The top link of a landscape rake pulls on a mast of 50 mm square box section with 6 mm corner radii. This part is the upper of the two lugs that hold the link's front ball, and it should also keep rain out of the mast.

From the mast's axis, the upright 16 mm bolt is 75 mm to the rear. The mast's top end is 12 mm above the ball's centre, level with the top of the ball. The link's eye is 44 mm across and swings up to 25.5° to either side. The link pulls with 5.4 kN, half of it on each lug. The rake is used outdoors all year; we build 300 annually.

The mast ends level with the top of the ball, so one flat plate can be both lid and lug. I laser-cut it from 6 mm S235, weld it over the mast's open end and paint it with the frame.

It is 120 × 50 mm: as wide as the mast, with 6 mm corners at the front to match the box section, and 20 mm of length beyond the bolt. The hole is 16.5 mm. Between the mast's rear face and the bolt there are 50 mm, so the 22 mm radius of the link's eye has 28 mm to spare as it swings.

Half the pull is 2.7 kN, which bears on the hole with 28 MPa. At 25.5° its sideways part is 1.2 kN; with 50 mm of lever that bends the plate edgewise to about 23 MPa. The free end is rounded to 18 mm radii.

The model, in FreeCAD:

```python
"""Mast cap. The origin is on the bolt's axis, 75 mm behind the mast's, at the underside that lies on the mast; +x points to the rear, +z up."""

import FreeCAD as App
import Part
from FreeCAD import Vector

PLATE = 6
TUBE = 50
CORNER = 6
M16_HOLE = 16.5
LUG_NOSE = 20
PIVOT_X = 75
root = PIVOT_X + TUBE / 2
width = TUBE
t = PLATE
hole = M16_HOLE
nose = LUG_NOSE
corner = CORNER


def upright_edges(shape, x):
    return [
        e for e in shape.Edges
        if e.BoundBox.ZLength > t / 2 and abs(e.CenterOfMass.x - x) < 0.001
    ]


cap = Part.makeBox(root + nose, width, t, Vector(-root, -width / 2, 0))
cap = cap.makeFillet(LUG_NOSE - 2, upright_edges(cap, nose))
cap = cap.makeFillet(corner, upright_edges(cap, -root))

result = cap.cut(Part.makeCylinder(hole / 2, t + 2, Vector(0, 0, -1)))
Part.show(result)
```
